This ring holds the front glass on an underwater flood lamp that faces ahead at 200 m depth.

Datum is the front face of the lamp barrel's 28 mm flange. From it an M24 × 1 male thread stands 8 mm forward. The glass, 22 mm across and 3 mm thick, lies on the thread's end, from 8 to 11 mm, over an O-ring with a 1.5 mm cord. The ring must press the glass onto the barrel without fail and keep it centred. The light source is 13 mm across, 3 mm behind the glass, and its beam should not be choked.

Water pushes the glass inward, so the ring only has to squeeze the O-ring and resist the air trapped behind the glass when it warms at the surface. It must come off for a new glass. Salt water, knocks from ahead, 800 a year.

The glass must be clamped before the ring bottoms on the barrel. I therefore let the lip meet the glass while the rim is still 0.2 mm off the flange.

It is turned from 6061 aluminium, bored and threaded from the back in one chucking so that thread and lip run true, then anodised black. The outside is 28 mm, flush with the flange, which leaves 2 mm of wall over the M24 thread. A recess of 22.3 mm centres the front millimetre of the glass.

The lip is 2 mm thick and opens to 18 mm. It covers 2 mm of the glass all round and stays 2.5 mm outside the light source; a chamfer of 0.8 at the opening lets the beam spread. A round ring offers no grip, so two 2 mm holes in the front take a face spanner. They are 1.5 mm deep and don't break through.

The model, in build123d:

```python
"""Lamp bezel. Its lip meets the glass 0.2 before its rim would meet the barrel."""

import math
from build123d import *

LAMP_D = 28
DOWN = (Align.CENTER, Align.CENTER, Align.MAX)


def sin(degrees):
    return math.sin(math.radians(degrees))


def cos(degrees):
    return math.cos(math.radians(degrees))


def on_circle(diameter, count, first=0):
    return [(diameter / 2 * cos(first + 360 * k / count), diameter / 2 * sin(first + 360 * k / count)) for k in range(count)]


def profile(*points):
    """Half section of a turned piece from corners (diameter, z); a third number is a chamfer or, if negative, a radius."""
    with BuildSketch() as half:
        with BuildLine():
            Polyline([(p[0] / 2, p[1]) for p in points], close=True)
        make_face()
        for d, z, size in (p for p in points if len(p) == 3):
            corner = half.vertices().sort_by_distance((d / 2, z, 0))[0]
            chamfer(corner, size) if size > 0 else fillet(corner, -size)
    return Plane.XZ * half.sketch


LAMP_BODY = 4
LAMP_L = 12
LAMP_GLASS = (22, 3)
BEZEL_THREAD = 8.4
BEZEL_CLAMP, BEZEL_LIP, BEZEL_OPENING, BEZEL_PIN_D, BEZEL_PIN_PCD = LAMP_L - LAMP_BODY + LAMP_GLASS[1], 2, 18, 2, 23  # pin holes for a face spanner

top, recess = BEZEL_CLAMP + BEZEL_LIP, LAMP_GLASS[0] + 0.3
with BuildPart() as bezel:
    revolve(profile((24, 0.2), (LAMP_D, 0.2, 0.3), (LAMP_D, top, 1), (BEZEL_OPENING, top, 0.8), (BEZEL_OPENING, BEZEL_CLAMP), (recess, BEZEL_CLAMP), (recess, BEZEL_CLAMP - 1),
                    (23, BEZEL_CLAMP - 1), (23, BEZEL_THREAD), (24, BEZEL_THREAD)), Axis.Z)
    with Locations(*[(x, y, top) for x, y in on_circle(BEZEL_PIN_PCD, 2)]):
        Cylinder(BEZEL_PIN_D / 2, BEZEL_LIP - 0.5, align=DOWN, mode=Mode.SUBTRACT)

result = bezel.part
```
